- Outboard half of a folding drone arm's hinge, fixed to the outer tube.
- Datum: arm axis at the pivot's station; x outward, z up, arm open.
- The tube is 40 mm outside, starts at x = 0.5, and has a liner tapped M3 at x = 22 and 40, facing −y. Screws are M3 × 8 countersunk.
- A vertical pin stands at y = −31, between lugs 41.3 mm apart at the pin and 41.1 mm at the inner edge of the bushes' flanges. It runs in two press-in bushes, 7.06 mm outside and 6 mm long, with 0.5 mm flanges.
- The tube's +y side must stay bare: it beds in the other half, which begins at y = −5.
- A lock sleeve screws over both halves: 6 mm pitch, 50 mm crest, 46 mm root, x = 12 to 49, then a cone to x = 62.
- Peak moment 66 N m with the sleeve locked. Outdoors, wet.
- 12,000 a year.

Since one side of the tube must stay bare, this half cannot be a ring. It is a saddle with a 20.1 mm radius, bonded to the pivot side and drawn down by two countersunk screws whose heads sink below the thread. Along the thread its edge stops at y = −6.5, leaving 1.5 mm to the other half. Under the thread's root 2.9 mm of wall remains.

The knuckle is 39.8 mm high. With two 0.5 mm bush flanges that makes 40.8 mm, so the arm swings between the lugs with about 0.3 mm of play. The bush holes are reamed to 7 mm in line, for a light press. Level fins join knuckle and saddle, with pockets behind them, so no section gets thick.

PA6-GF30 suits the load and the detail. The external thread is moulded, and two side cores form the knuckle's ends.

CAD program (FreeCAD, mm):

```python
"""Moving hinge."""

import math
import FreeCAD as App
import Part
from FreeCAD import Vector

X, Y, Z = Vector(1, 0, 0), Vector(0, 1, 0), Vector(0, 0, 1)
DRAFT = 0.6
M3_CLEAR = 3.4
M3_SINK = 6.72
TUBE_D = 40  # the seat of standard 40 mm motor mounts
PIVOT_Y = -31
SHELL_START = -5
LUG_IN = 20.5
BUSH_D = 7
BUSH_T = 0.5
KNUCKLE = LUG_IN - BUSH_T - 0.1
PITCH, CREST_R, THREAD_ROOT_R, THREAD_START, THREAD_END = 6, 25, 23, 12, 49
NOSE_START, NOSE_END, NOSE_R, NOSE_TIP_R = 52, 62, 22.9, 21.5
SHELL_EDGE = [(SHELL_START, -14.5), (THREAD_START - 1.5, -14.5), (THREAD_START + 1, -6.5), (NOSE_END - 0.05, -6.5)]
SADDLE_SCREWS, SADDLE_SEAT = (22, 40), 22.6


def outline(points):
    """A closed wire through the points."""
    return Part.makePolygon([*points, points[0]])


def slab(points, half):
    """Extrudes an outline of (x, y) by half to each side of the XY plane."""
    return Part.Face(outline([Vector(x, y, -half) for x, y in points])).extrude(Z * (2 * half))


def rounded_rect(x0, z0, x1, z1, y, r):
    """A rectangle with rounded corners, square to the Y axis."""
    m = r * (1 - math.sqrt(0.5))

    def line(a, b):
        return Part.LineSegment(Vector(a[0], y, a[1]), Vector(b[0], y, b[1])).toShape()

    def arc(a, b, c):
        return Part.Arc(Vector(a[0], y, a[1]), Vector(b[0], y, b[1]), Vector(c[0], y, c[1])).toShape()

    return Part.Wire([
        line((x0 + r, z0), (x1 - r, z0)),
        arc((x1 - r, z0), (x1 - m, z0 + m), (x1, z0 + r)),
        line((x1, z0 + r), (x1, z1 - r)),
        arc((x1, z1 - r), (x1 - m, z1 - m), (x1 - r, z1)),
        line((x1 - r, z1), (x0 + r, z1)),
        arc((x0 + r, z1), (x0 + m, z1 - m), (x0, z1 - r)),
        line((x0, z1 - r), (x0, z0 + r)),
        arc((x0, z0 + r), (x0 + m, z0 + m), (x0 + r, z0)),
    ])


def turned(profile):
    """Revolves a profile of (radius, height) about the Z axis."""
    section = Part.Face(outline([Vector(r, 0, h) for r, h in profile]))
    return section.revolve(Vector(0, 0, 0), Z, 360)


def boss(at, way, d, length, draft=0):
    """A round boss of diameter d at its foot; it narrows by the draft."""
    if not draft:
        return Part.makeCylinder(d / 2, length, at, way)
    tip = d / 2 - length * math.tan(math.radians(draft))
    return Part.makeCone(d / 2, tip, length, at, way)


def lead_in(at, way, d):
    """A 30 degree chamfer at the mouth of a bore."""
    return boss(at, way, d + 1.1, 1.8, 30)


def cross_hole(at, way, d, span=60):
    return boss(at - way * (span / 2), way, d, span)


def thread_turn(r0, w0, r1, pitch=PITCH, angle=60):
    """One right-hand turn of a groove, w0 wide on its floor at radius r0, open at r1."""
    w1 = w0 + 2 * abs(r1 - r0) * math.tan(math.radians(angle / 2))
    section = outline([Vector(r0, 0, -w0 / 2), Vector(r1, 0, -w1 / 2), Vector(r1, 0, w1 / 2), Vector(r0, 0, w0 / 2)])
    helix = Part.Wire(Part.makeHelix(pitch, pitch, r0))
    return helix.makePipeShell([section], True, True)


def threaded_barrel():
    """The lock thread and tapered nose that the two halves of an open hinge make together."""
    groove = thread_turn(THREAD_ROOT_R, 2.2, CREST_R + 0.3)
    barrel = turned([(0, SHELL_START - 1), (NOSE_R, SHELL_START - 1), (NOSE_R, THREAD_START - 1), (CREST_R, THREAD_START + 0.5), (CREST_R, THREAD_END - 2),
                     (NOSE_R, THREAD_END), (NOSE_R, NOSE_START), (NOSE_TIP_R, NOSE_END), (0, NOSE_END)])
    for z in range(THREAD_START - PITCH, THREAD_END + 3, PITCH):
        barrel = barrel.cut(groove.translated(Z * z))
    # lay the barrel along X, with its own x axis along Y
    return barrel.transformed(App.Placement(Vector(0, 0, 0), App.Rotation(Vector(1, 1, 1), 120)).toMatrix())


def moving_hinge_moulding():
    fins = []
    for z in (k * (KNUCKLE - 1.4) / 2 for k in range(-2, 3)):
        section = outline([Vector(-12, -13, z - 2.2), Vector(-12, -13, z + 2.2), Vector(-12, -40, z + 1.6), Vector(-12, -40, z - 1.6)])
        fins.append(Part.Face(section).extrude(X * 24))
    fin_shape = boss(Vector(1.2, PIVOT_Y - 0.8, -KNUCKLE), Z, 2 * 6.7, 2 * KNUCKLE)
    fin_shape = fin_shape.fuse(slab([(1, -14), (1, PIVOT_Y - 1.4), (7.85, PIVOT_Y - 1.4), (9.8, -14)], KNUCKLE)).removeSplitter()
    fins = Part.makeCompound(fins).common(fin_shape)

    knuckle = slab([(-6.5, -13), (-6.5, PIVOT_Y - 1.4), (5.7, PIVOT_Y - 1.4), (7, -13)], KNUCKLE)
    pivot = boss(Vector(0, PIVOT_Y, -KNUCKLE), Z, 12, 2 * KNUCKLE)
    hinge = threaded_barrel().multiFuse([knuckle, pivot, *fins.Solids])
    hinge = hinge.common(slab([*SHELL_EDGE, (NOSE_END - 0.5, -42), (SHELL_START - 1.3, -42)], 30)).removeSplitter()
    hinge = hinge.cut(cross_hole(Vector(0, 0, 0), X, TUBE_D + 0.2, 140))

    inset = 15.5 * math.tan(math.radians(1))
    for z in (-12, -4, 4, 12):  # coring behind the knuckle
        mouth = rounded_rect(-2.6, z - 3, 4, z + 3, -10, 1)
        floor = rounded_rect(-2.6 + inset, z - 3 + inset, 4 - inset, z + 3 - inset, -10 - 15.5, 1 - inset)
        hinge = hinge.cut(Part.makeLoft([mouth, floor], True, True))

    for way in (Z, -Z):
        hinge = hinge.cut(boss(Vector(0, PIVOT_Y, 0), way, BUSH_D - 0.7, KNUCKLE, -DRAFT))
        hinge = hinge.cut(lead_in(Y * PIVOT_Y + way * KNUCKLE, -way, BUSH_D - 0.4))

    screw = turned([(0, 19), (M3_CLEAR / 2, 19), (M3_CLEAR / 2, SADDLE_SEAT - (M3_SINK - M3_CLEAR) / 2), (3.5, SADDLE_SEAT + 3.5 - M3_SINK / 2), (3.7, 26), (0, 26)])
    for x in SADDLE_SCREWS:
        place = App.Placement(Vector(x, 0, 0), App.Rotation(X, 90))
        hinge = hinge.cut(screw.transformed(place.toMatrix()))
    return hinge


moulding = moving_hinge_moulding()
hinge = moulding.cut(cross_hole(Vector(0, PIVOT_Y, 0), Z, BUSH_D))

result = hinge
Part.show(result)
```
